This part takes 1.35 N m at 11,200 rpm from a helicopter's clutch bell to its rotor gear. Seen from above, bell and part turn anticlockwise. The datum is the bell's top face, with heights upward. The bell has a 9 mm register 2.5 mm deep, then an M8 thread down to -11. Below it, a 5 x 11 x 5 mm bearing in the clutch, from -19 to -14, steadies the part's lower end; its inner ring is 6.9 mm outside. The rotor gear lies from 1 to 14, on an axis 54 mm away: acetal, 96 teeth, module 1, 20 degrees, profile shift -0.3, and it must turn eight times slower. Two 10 x 19 x 5 mm bearings sit at 27 to 32 and 60 to 65, and a washer with an M4 screw holds the upper one. Sixty a year, running dry.

Eight to one on 96 teeth leaves 12 teeth. Cut normally, so few would be undercut; a shift of +0.3 avoids that, and with the gear's -0.3 the centres stay at 54 mm.

Teeth, journal and pilot must share one axis, so it is a single shaft, turned from heat-treated 42CrMo4 and hobbed. The teeth are 15 mm long and overlap the gear by 1 mm at each end. Above them, 6 mm of 9.6 mm neck lets the hob run out below the roots, before a 12 mm shoulder for the bearing.

The bell screws on M8, and the drive tightens it. Behind the thread is a 6.2 mm relief, the thinnest place that carries torque: 16 x 1,350 / (π x 6.2³) = 29 MPa. The pilot's shoulder is 6.2 mm as well. It touches only the inner ring and still passes through the bell's thread.

CAD program (build123d, mm):

```python
"""Pinion."""

import math
from build123d import *

def polar(r, degrees):
    return r * math.cos(math.radians(degrees)), r * math.sin(math.radians(degrees))


Z = Vector(0, 0, 1)
BASE = (Align.CENTER, Align.CENTER, Align.MIN)
LEAD_IN = 0.3
BEARINGS = {"683": (3, 7, 3), "684": (4, 9, 4), "685": (5, 11, 5), "686": (6, 13, 5), "688": (8, 16, 5), "6800": (10, 19, 5), "6804": (20, 32, 7), "6805": (25, 37, 7)}  # bore, outside, width
MODULE, BACKLASH = 1, 0.08
REGISTER = 0.02  # play of a spigot that centres, or of a fitted shank
BLOCK_T = 8
PINION_TEETH = 12
PINION_SHIFT = 0.3
FAN_Z = 494
FAN_H = 23
BELL_Z = 518
BELL_DEPTH = 10
BELL_H = 21
BELL_SEAT = 9
CLUTCH_T = 8
PILOT_Z = FAN_Z + FAN_H + CLUTCH_T - BEARINGS["685"][2]
PILOT_SHOULDER = 6.2
PINION_Z, PINION_FACE, PINION_BLOCKS = BELL_Z + BELL_H, 15, ((574, -1), (596, 1))
PINION_FROM, PINION_TO = (z + BLOCK_T * up for z, up in PINION_BLOCKS)
MAST_D = 10


def rounds(*steps, mode=Mode.ADD):
    """Diameters on the z axis, each as (diameter, from, to)."""
    for d, low, high in steps:
        with Locations((0, 0, low)):
            Cylinder(d / 2, high - low, align=BASE, mode=mode)


def bores(*steps):
    rounds(*steps, mode=Mode.SUBTRACT)


def lead_in(builder, *rims, size=LEAD_IN):
    """Chamfers the rims (diameter, z) that lie about the z axis."""
    circles = builder.edges().filter_by(GeomType.CIRCLE)
    chamfer([e for d, z in rims for e in circles if abs(2 * e.radius - d) < 1e-3 and (e.arc_center - Z * z).length < 1e-3], size)


def tooth_flank(teeth, shift=0, backlash=BACKLASH):
    """Radius and half angle (degrees) of a 20 degree involute tooth at its root, its foot, its middle and its tip."""
    pitch, angle = MODULE * teeth / 2, math.radians(20)
    base, root, tip = pitch * math.cos(angle), pitch + MODULE * (shift - 1.25), pitch + MODULE * (shift + 1)
    half = (MODULE * (math.pi / 2 + 2 * shift * math.tan(angle)) - backlash) / (2 * pitch) + math.tan(angle) - angle
    foot = max(base, root + 0.05)
    at = lambda r: math.degrees(half - math.tan(math.acos(base / r)) + math.acos(base / r))
    return [(root, at(foot)), *((r, at(r)) for r in (foot, (foot + tip) / 2, tip))]


def core_d(teeth, shift=0):
    """Just under the teeth's roots."""
    return MODULE * (teeth + 2 * shift - 2.5) - 0.4


def add_teeth(teeth, z, width, shift=0):
    """A toothed rim on a gear's core, from z upward, with a tooth on +x."""
    flank, edges, step = tooth_flank(teeth, shift), [], 360 / teeth
    for k in range(teeth):
        mid = k * step
        up, down = ([(*polar(r, mid + s * a), z) for r, a in flank] for s in (-1, 1))
        edges += [Edge.make_line(*up[:2]), Edge.make_three_point_arc(*up[1:]), Edge.make_three_point_arc(up[3], (*polar(flank[3][0], mid), z), down[3]),
                  Edge.make_three_point_arc(*down[:0:-1]), Edge.make_line(down[1], down[0]), Edge.make_line(down[0], (*polar(flank[0][0], mid + step - flank[0][1]), z))]
    add(Solid.extrude(Face(Wire(edges), [Wire.make_circle(core_d(teeth, shift) / 2 - 0.3, Plane.XY.offset(z))]), Z * width))


seat_z, top, tip = PINION_FROM - PINION_Z, PINION_TO - PINION_Z, PILOT_Z - PINION_Z
pilot_d, _, pilot_l = BEARINGS["685"]
with BuildPart() as p:
    rounds((core_d(PINION_TEETH, PINION_SHIFT), 0, PINION_FACE))
    rounds((BELL_SEAT - REGISTER, -2, 0), (6.2, -4, -2), (8, BELL_DEPTH - BELL_H, -4))  # the bell's register, and M8 with its relief: the drive tightens the bell
    rounds((pilot_d, tip, tip + pilot_l), (PILOT_SHOULDER, tip + pilot_l, BELL_DEPTH - BELL_H))  # the pilot, which runs in the clutch, and its bearing's shoulder
    rounds((9.6, PINION_FACE, seat_z - 6), (12, seat_z - 6, seat_z), (MAST_D, seat_z, top))  # run-out for the hob, shoulder, journal
    lead_in(p, (pilot_d, tip), (8, BELL_DEPTH - BELL_H), (MAST_D, top))
    bores((4, top - 11, top))
    add_teeth(PINION_TEETH, 0, PINION_FACE, PINION_SHIFT)

result = p.part
```
